Current leaves a battery's plate group through this upright conductor. The lid's top is z = 0. At z = -127 mm it is welded to a flat strap. At its upper end it holds a brass terminal insert: a 21 mm hexagon from z = -14 to +5, then a 20 mm shank up to z = 24. Two grooves in the hexagon, 3 mm wide and 16 mm across at the bottom, lock it.

A plastic collar is later moulded round it from z = -39 upwards. The collar is 42.2 mm outside, with 38 mm O-ring grooves at z = -11 and -18, and gas must not creep along the joint. The load is 1,500 A for 5 s and 10 N m of bolt torque, in acid gel. The foundry has no lead, so first castings prove mould and fit. Each year takes 60,000.

The insert has to be locked in for good, so the post is gravity cast round it, foot upward, and then turned. Brass proves the mould; a working post needs lead alloy to weld to its strap and live in the acid.

Below the collar the stem tapers from 29 to 27.5 mm. A 6 mm bevel at the foot makes room for the weld. Once filled, the foot has 592 mm², or 2.5 A/mm² at 1,500 A, and 10 N m gives about 2.5 MPa of shear.

Inside the collar the post widens to 35.5 mm, which leaves 3.6 mm of metal outside the hexagon's corners even at a groove. Five turned grooves, 31.5 mm across at the bottom, key the collar and lengthen any leak path. Two of them lie under the O-ring grooves, where they leave the collar 3.25 mm thick.

The model, in build123d:

```python
"""Post."""

from math import radians, tan
from build123d import *

LID_TOP = 646
DRAFT = 1
SKIRT_DRAFT = 0.5
EDGE = 0.5
REST_TOP = 20
GLAND_DEPTH = 26
GROWTH = 10
BAR_H = 12
TUBE_L = 450
FOOT_T = 3
SEP_ABOVE = 12
STRAP_T = 10
COMB_ROOM = 12  # over the separators, for the steel comb that backs and cools the welds
INSERT_D = 20
INSERT_TOP = 24
INSERT_L, HEX_AF, HEX_L, LOCK_D, LOCK_W = 38, 21, 19, 16, 3
SHOULDER_R = 0.4
POST_D, POST_TOP, NOSE_D, NOSE_H, STEM_D, WELD_BEVEL = 35.5, 8, 26, 4.5, 29, 6
KEY_D, KEY_W, KEY_DEPTHS = 31.5, 3, (-3, 4, 11, 18, 25)  # grooves that key the collar and lengthen the leak path
FLANGE_T = 3
TUBE_TOP = REST_TOP + FOOT_T + TUBE_L
PLATE_TOP = TUBE_TOP + BAR_H
STRAP_Z = PLATE_TOP + SEP_ABOVE + COMB_ROOM
STRAP_TOP = STRAP_Z + STRAP_T
POST_DEPTH = LID_TOP - STRAP_TOP
COLLAR_DEPTH = GLAND_DEPTH + GROWTH + FLANGE_T
LOCK_Z = [-INSERT_L + HEX_L / 2 + side * (LOCK_W + 0.5) for side in (-1, 1)]
CUT = Mode.SUBTRACT
ON_BASE = (Align.CENTER, Align.CENTER, Align.MIN)


def drum(d, z, h, mode=Mode.ADD, draft=DRAFT):
    """A round boss or hole, d across at height z, that narrows by its draft over h (down if negative)."""
    with Locations(Location((0, 0, z), (180 if h < 0 else 0, 0, 0))):
        if draft:
            Cone(d / 2, d / 2 - abs(h) * tan(radians(draft)), abs(h), align=ON_BASE, mode=mode)
        else:
            Cylinder(d / 2, abs(h), align=ON_BASE, mode=mode)


def level(part, z):
    """The edges that lie at height z."""
    return part.edges().filter_by(Plane.XY).filter_by_position(Axis.Z, z - 0.01, z + 0.01)


def rims(part, d, z):
    """The round edges at height z that are about d across."""
    return level(part, z).filter_by(GeomType.CIRCLE).filter_by(lambda edge: abs(2 * edge.radius - d) < 0.9)


def insert_form():
    """The insert's outside; the contact face is z = 0."""
    with BuildPart() as form:
        drum(INSERT_D, 0, HEX_L - INSERT_L, draft=0)
        with BuildSketch(Plane.XY.offset(-INSERT_L)):
            RegularPolygon(HEX_AF / 2, 6, major_radius=False)
        extrude(amount=HEX_L)
        with BuildSketch(Plane.XZ), Locations([(LOCK_D / 2, z) for z in LOCK_Z]):
            Rectangle(HEX_AF, LOCK_W, align=(Align.MIN, Align.CENTER))
        revolve(axis=Axis.Z, mode=CUT)
        chamfer(rims(form, INSERT_D, 0), EDGE)
        fillet(rims(form, INSERT_D, HEX_L - INSERT_L), SHOULDER_R)
    return form.part


def post_form(stock=0):
    """The pillar as cast; z = 0 is level with the lid's top. The weld to the strap fills the bevel at its foot."""
    with BuildPart() as form:
        drum(POST_D, -COLLAR_DEPTH, COLLAR_DEPTH + POST_TOP)
        drum(NOSE_D, POST_TOP, NOSE_H)
        drum(STEM_D, -COLLAR_DEPTH, COLLAR_DEPTH - POST_DEPTH - stock, draft=SKIRT_DRAFT)
        fillet(level(form, POST_TOP) + rims(form, STEM_D, -COLLAR_DEPTH), 1.5)
    return form.part


form, insert = post_form(), insert_form()
with BuildPart() as post:
    add(form)
    with BuildSketch(Plane.XZ), Locations([(KEY_D / 2, -depth) for depth in KEY_DEPTHS]):
        Rectangle(POST_D, KEY_W, align=(Align.MIN, Align.CENTER))
    revolve(axis=Axis.Z, mode=CUT)
    chamfer(level(post, -POST_DEPTH), WELD_BEVEL)
    with Locations((0, 0, INSERT_TOP)):
        add(insert, mode=CUT)

result = post.part
```
